Inside a stepper motor's rear cap, the ends of eight coils must be joined into two phases of four in series, at 4 A, and brought to four supply wires 1.3 mm over their insulation. The coils stand every 45° round the axis, and their 0.71 mm wires rise near the yoke, some 15° to each side of each coil's middle. The joining part lies on a plastic former with four lugs, 4 mm wide and 1.5 mm high, on its outer wall, which is 25.3 mm from the axis at its foot. They reach from 24.4 to 25.2 mm from the axis, in the middle of the wall's sides at 45° and every 90° on. The cap leaves a ring between a boss about 36.3 mm across and an eight-sided wall at 25.4 mm, with a window on one side that is 12.1 mm wide and opens at 28.3 mm. The window is at 0°, in line with a coil and midway between two lugs. Expect about 105 °C and 3,000 units a year.

Sixteen wire ends in a narrow ring are quicker to solder to a board than to splice by hand. FR4, 1 mm thick and of a high-temperature grade, carries the links: one phase on the top copper and the other on the bottom, so they cross without jumpers.

The outline is an octagon 25 mm from axis to flat, with a 37.4 mm hole that clears the boss by about 0.5 mm. Coil holes of 1 mm stand at a radius of 23.8 mm, 15° to each side of each pole, right above the wires.

A tab 11.4 mm wide reaches out to 28 mm through the window. Its four 1.1 mm holes, 2.6 mm apart, put the supply wires where they leave the cap. Four notches fit the lugs, so the board can't turn when a lead is pulled.

The model, in build123d:

```python
"""Connection board."""

from math import cos, radians, sin
from build123d import *

POLES = 8
FORMER_OUT = 25.3
LUG_W = 4
BOARD_T, BOARD_OUT, BOARD_HOLE, TAB_W, TAB_END = 1, 25, 37.4, 11.4, 28
COIL_PAD_R, COIL_PAD_ANGLE, COIL_PAD_HOLE = 23.8, 15, 1
LEAD_PAD_X, LEAD_PAD_PITCH, LEAD_PAD_HOLE = 26.3, 2.6, 1.1


def polar(radius, angle):
    return radius * cos(radians(angle)), radius * sin(radians(angle))


POLE_ANGLES = [360 * k / POLES for k in range(POLES)]
HALF_POLE = 180 / POLES
LEAD_PADS = [(LEAD_PAD_X, (k - 1.5) * LEAD_PAD_PITCH) for k in range(4)]  # A+, A-, B-, B+
COIL_PADS = [polar(COIL_PAD_R, angle + side * COIL_PAD_ANGLE) for angle in POLE_ANGLES for side in (-1, 1)]


def octagon(apothem, z=0, corner=0):
    with BuildSketch(Plane.XY.offset(z)) as shape:
        RegularPolygon(apothem, POLES, major_radius=False, rotation=HALF_POLE)
        if corner:
            fillet(shape.vertices(), corner)
    return shape.sketch


with BuildPart() as board:
    with BuildSketch():
        add(octagon(BOARD_OUT))
        Rectangle(TAB_END, TAB_W, align=(Align.MIN, Align.CENTER))
        Circle(BOARD_HOLE / 2, mode=Mode.SUBTRACT)
        with PolarLocations(FORMER_OUT, 4, 2 * HALF_POLE):
            Rectangle(2.4, LUG_W + 0.3, mode=Mode.SUBTRACT)
        with Locations(*COIL_PADS):
            Circle(COIL_PAD_HOLE / 2, mode=Mode.SUBTRACT)
        with Locations(*LEAD_PADS):
            Circle(LEAD_PAD_HOLE / 2, mode=Mode.SUBTRACT)
    extrude(amount=BOARD_T)

result = board.part
```
